- The finger bone next to the knuckle of a cord-driven hand.
- Datum: knuckle pin; y toward the fingertip, z to the back.
- Rear: turns on a 3 mm pin held in a ball of radius 7.4 with a slot 8.9 wide. The ball stops it when straight, the palm's 45° bevel at 90°.
- Front: a second 3 mm pin, 14 long, at y 31, z 2, held tight here. On it turns a tongue 7.6 wide with an eye of radius 4.4, also through 90°.
- A 0.9 mm cord passes beneath both pins, with a longer lever as each joint bends. A doubled 0.9 mm elastic passes above them.
- Grip pad underneath, 7 × 11.5 mm, at y 15.5, bonded on. It has a window of its own, 7 × 3 mm, the longer way along y.
- The palm's opening is 16.6 wide.
- Loads at the fingertip, 86 mm out: 25 N backwards, 29 N sideways.
- The cord must be rethreadable. Low mass matters. 400 a year, scaled to the wearer.

The rear tongue is 8.6 mm wide, and its hole is reamed to 3.2 mm to turn. The front fork is 14.8 mm wide. A 7.9 mm slot leaves cheeks of 3.45 mm, reamed to 2.98 mm to grip the pin.

Bevels on the palm side limit the knuckle and, with the next segment, the middle joint to 90°. A pointed cover hides the knuckle from above.

Beside each pin the cord's slot ends in a lip of R4. When the joint bends, the cord lifts off the pin and spans the lips, so its lever grows from 2 to about 4 mm. Above the knuckle pin the elastic rides on a saddle of R3.2.

Between the joints the body is hollow, which saves mass. A window of 8 × 4 mm under the pad lets the powder out and the cord be caught. Such inner ways call for sintered PA12. The widest section is 15.4 mm, 0.6 mm clear a side.

The part in FreeCAD (millimetres):

```python
"""First segment."""

import math
import FreeCAD as App
import Part
from FreeCAD import Vector

FIRST_LEN, FIRST_RISE = 31, 2  # from the knuckle pin to the middle pin
KNUCKLE_RANGE = 90
MIDDLE_RANGE = 90
PIN_TIGHT, PIN_FREE, PIN_LEAD_IN = 2.98, 3.2, 0.2  # reamed holes of fork and tongue
GAP, STOP_GAP = 0.35, 0.05  # between faces that pass, and faces that meet
KNUCKLE_TONGUE_W = 8.6
MIDDLE_TONGUE_W = 7.6
TONGUE_PLAY = 0.15  # between a tongue and the cheek on each side
FIRST_FORK_W = 14.8
EYE_R = 4.4
SHOULDER_Y = -2.4
CORD_WAY_D = 1.8
ELASTIC_D, ELASTIC_WAY_D = 0.9, 2.1
LIP = (7.4, -0.5)
LIP_R = 4
SADDLE_R, MIDDLE_SADDLE_R, GROOVE_W = 3.2, 4.1, 2.2
EDGE_R = 0.8
FIRST_ROWS = [(-6, 6.6, -7, 0, 8.9, 1.8), (1, 7.5, -8.1, 0, 9.2, 1.9), (8, 7.7, -8.3, 0, 8.9, 2), (15, 7.4, -7.4, 0.5, 8, 2.15),
              (22, 7.35, -6.3, 1.5, 8.4, 2.5), (29, 7.55, -5.4, 2.2, 8.5, 2.7), (36, 6.7, -4, 2.2, 7.4, 2.5)]
FIRST_COVER = (-4.6, 1.6, 35, 6.6)
RAMP_ANGLE = 65
FIRST_HOLLOW = (9, 22.5, 0.8, 5.5)
WINDOW = (8, 4)
PAD_LEN = 11.5
PAD_AT = (0, 15.5, -6.3)
PAD_TILT = 8.5
PAD_PLAY = 0.2
BALL_R = 7.4
FAR = 60  # reach of a cut that runs right through
TO_MIDDLE = Vector(0, FIRST_LEN, FIRST_RISE)
PAD = App.Placement(Vector(*PAD_AT), App.Rotation(Vector(1, 0, 0), PAD_TILT))
ELASTIC_Z = SADDLE_R + ELASTIC_D / 2
MIDDLE_ELASTIC_Z = MIDDLE_SADDLE_R + ELASTIC_D / 2


def polar(r, angle):
    return r * math.cos(math.radians(angle)), r * math.sin(math.radians(angle))


def tangent_at(r, angle, z):
    """The point at height z on the line that touches a circle at that angle."""
    c, s = polar(1, angle)
    return (r - s * z) / c, z


def side_view(points, reach, eye=None, at=Vector()):
    """A plate across a pin, with that reach to each side: a polygon of (y, z) points.

    An eye (r, start, end) opens the outline with an arc about the pin.
    """
    edges = []
    if eye:
        r, start, end = eye
        first, middle, last = [Vector(-reach, *polar(r, a)) for a in (start, (start + end) / 2, end)]
        edges.append(Part.Arc(first, middle, last).toShape())
        corners = [last] + [Vector(-reach, y, z) for y, z in points] + [first]
    else:
        corners = [Vector(-reach, y, z) for y, z in points]
        corners.append(corners[0])
    edges += Part.makePolygon(corners).Edges
    return Part.Face(Part.Wire(edges)).extrude(Vector(2 * reach, 0, 0)).translated(at)


def oval(y, left, right, low, mid, top, full):
    """A closed section across y; full shapes its upper half."""
    points = []
    for angle in range(-90, 270, 20):
        c, s = polar(1, angle)
        power = 2 / full if s > 0 else 1
        reach = (abs(c) ** (2 / power) + abs(s) ** (2 / power)) ** (-power / 2)
        points.append(Vector((left + right) / 2 + (right - left) / 2 * c * reach, y, mid + (top - mid if s > 0 else mid - low) * s * reach))
    curve = Part.BSplineCurve()
    curve.interpolate(Points=points, PeriodicFlag=True, Parameters=[float(i) for i in range(len(points) + 1)])
    return Part.Wire([curve.toShape()])


def segment_skin(rows):
    return Part.makeLoft([oval(y, -half, half, *rest) for y, half, *rest in rows], True, False, False, 8)


def pointed(rows, cover):
    """A segment's skin, trimmed to its pointed cover, with the cut edge rounded."""
    segment = segment_skin(rows).common(cover_plan(cover))
    skin = max(segment.Faces, key=lambda f: f.Area)
    return segment.makeFillet(EDGE_R, [e for e in skin.Edges if e.BoundBox.YMax < 10])


def hollow(start, end, z, r):
    """The room inside a segment, its window and the flat for its pad."""
    room = bore(Vector(0, start, z), Vector(0, end, z), 2 * r)
    room = room.makeFillet(r - 1, [e for e in room.Edges if isinstance(e.Curve, Part.Circle)])
    y, x = WINDOW[0] / 2, WINDOW[1] / 2
    slot = Part.Wire([
        Part.Arc(Vector(x, y - x, 0), Vector(0, y, 0), Vector(-x, y - x, 0)).toShape(),
        Part.LineSegment(Vector(-x, y - x, 0), Vector(-x, x - y, 0)).toShape(),
        Part.Arc(Vector(-x, x - y, 0), Vector(0, -y, 0), Vector(x, x - y, 0)).toShape(),
        Part.LineSegment(Vector(x, x - y, 0), Vector(x, y - x, 0)).toShape(),
    ])
    window = Part.Face(slot).extrude(Vector(0, 0, r))
    window.Placement = PAD
    length = PAD_LEN + 2 * PAD_PLAY
    flat = Part.makeBox(FAR / 3, length, FAR / 3, Vector(-FAR / 6, -length / 2, -FAR / 3))
    flat.Placement = PAD
    return room.fuse(window).fuse(flat).removeSplitter()


def cover_plan(cover, grow=0):
    """The pointed cover seen from above, as a prism that runs right through."""
    y, r, angle, _ = cover
    tip_r = r + grow
    apex = y + r - tip_r / math.sin(math.radians(angle))
    spread = FAR * math.tan(math.radians(angle))
    c, s = polar(tip_r, angle)
    left, right = Vector(-c, y + r - s, -FAR), Vector(c, y + r - s, -FAR)
    tip = Part.Arc(left, Vector(0, y + r - tip_r, -FAR), right).toShape()
    sides = Part.makePolygon([right, Vector(spread, apex + FAR, -FAR), Vector(-spread, apex + FAR, -FAR), left])
    return Part.Face(Part.Wire([tip] + sides.Edges)).extrude(Vector(0, 0, 2 * FAR))


def bore(a, b, d):
    return Part.makeCylinder(d / 2, (b - a).Length, a, b - a)


def pin_hole(d, width, at=Vector(), lead=PIN_LEAD_IN):
    """A cross hole with a lead-in at both faces of a part that wide."""
    mouth, w = d / 2 + lead, width / 2
    points = [(-w - 1, 0), (w + 1, 0), (w + 1, mouth), (w, mouth), (w - lead, d / 2), (lead - w, d / 2), (-w, mouth), (-w - 1, mouth), (-w - 1, 0)]
    profile = Part.Face(Part.makePolygon([Vector(x, y, 0) for x, y in points]))
    return profile.revolve(Vector(0, 0, 0), Vector(1, 0, 0), 360).translated(at)


def cord_slot(lip, way, at=Vector(), saddle=0):
    """The slot in which the cord leaves a joint over its lip, forward or back; in a tongue it runs on round the elastic's saddle."""
    y, z = way * lip[0], lip[1]
    slot = Part.makeBox(GROOVE_W, lip[0], CORD_WAY_D + LIP_R, Vector(-GROOVE_W / 2, min(y, 0), z - LIP_R))
    slot = slot.cut(Part.makeCylinder(LIP_R, GROOVE_W, Vector(GROOVE_W / 2, y, z - LIP_R), Vector(-1, 0, 0)))
    if saddle:
        slot = slot.fuse(Part.makeCylinder(EYE_R + GAP, GROOVE_W, Vector(GROOVE_W / 2, 0, 0), Vector(-1, 0, 0)))
        slot = slot.removeSplitter().cut(side_view([], GROOVE_W / 2, (saddle, 0, 180)))
    return slot.translated(at)


def over(lip, way, at=Vector(), d=CORD_WAY_D):
    """The middle of a way or cord of that size on a lip's crest."""
    return at + Vector(0, way * lip[0], lip[1] + d / 2)


def way_between(a, b, d, past=0.5):
    run = (b - a).normalize() * past
    return bore(a - run, b + run, d)


def rear_tongue(top, reach, width):
    """A tongue that trails behind its segment: eye, stop shoulder and neck."""
    y = SHOULDER_Y + STOP_GAP
    eye = (EYE_R, math.degrees(math.acos(y / EYE_R)), 315)
    return side_view([(reach, -reach), (reach, top), (y, top)], width / 2, eye)


def fork_slot(width, at=Vector(), heel=224):
    r = EYE_R + GAP
    eye = (r, math.degrees(math.acos(SHOULDER_Y / r)), heel)
    return side_view([polar(FAR / 3, heel), (FAR / 3, -FAR / 3), (FAR / 3, FAR / 3), (SHOULDER_Y, FAR / 3)], width / 2, eye, at)


under = FIRST_COVER[3]
fork = TO_MIDDLE

# flush with the ball, and solid with the segment under its cover
tongue = cover_plan(FIRST_COVER, -GAP)
tongue = tongue.common(Part.makeSphere(BALL_R + 2 * GAP).rotated(Vector(0, 0, 0), Vector(0, 1, 0), 90))
tongue = tongue.fuse(Part.makeSphere(BALL_R).rotated(Vector(0, 0, 0), Vector(0, 1, 0), 90))
tongue = tongue.common(rear_tongue(FAR / 6, FAR / 6, KNUCKLE_TONGUE_W)).removeSplitter()

first = pointed(FIRST_ROWS, FIRST_COVER)
# seat on the ball, and the bevel that stops the knuckle
first = first.cut(Part.makeSphere(BALL_R + GAP).rotated(Vector(0, 0, 0), Vector(0, 0, 1), -90))
first = first.cut(side_view([(0, -FAR), (0, under), (-FAR, under), (-FAR, -FAR)], FAR))
first = first.cut(side_view([(0, 0), (-FAR, 0), (-FAR, -FAR), polar(FAR, -KNUCKLE_RANGE / 2)], FAR))
first = first.fuse(tongue).removeSplitter()
# fork of the middle joint
stop = 270 - MIDDLE_RANGE / 2
nose = [tangent_at(EYE_R, RAMP_ANGLE, FAR / 2), (-2 * FAR, -FAR), polar(FAR, stop)]
first = first.common(side_view(nose, FAR, (EYE_R, stop, RAMP_ANGLE + 360), fork))
first = first.cut(fork_slot(MIDDLE_TONGUE_W + 2 * TONGUE_PLAY, fork))
first = first.cut(pin_hole(PIN_FREE, KNUCKLE_TONGUE_W))
first = first.cut(pin_hole(PIN_TIGHT, FIRST_FORK_W, fork))
# ways of cord and elastic
first = first.cut(cord_slot(LIP, 1, saddle=SADDLE_R))
first = first.cut(cord_slot(LIP, -1, fork))
first = first.cut(hollow(*FIRST_HOLLOW))
first = first.cut(way_between(over(LIP, 1), over(LIP, -1, fork), CORD_WAY_D))
first = first.cut(way_between(Vector(0, SADDLE_R - 1, ELASTIC_Z), fork + Vector(0, 0, MIDDLE_ELASTIC_Z), ELASTIC_WAY_D))

result = first.removeSplitter()
Part.show(result)
```
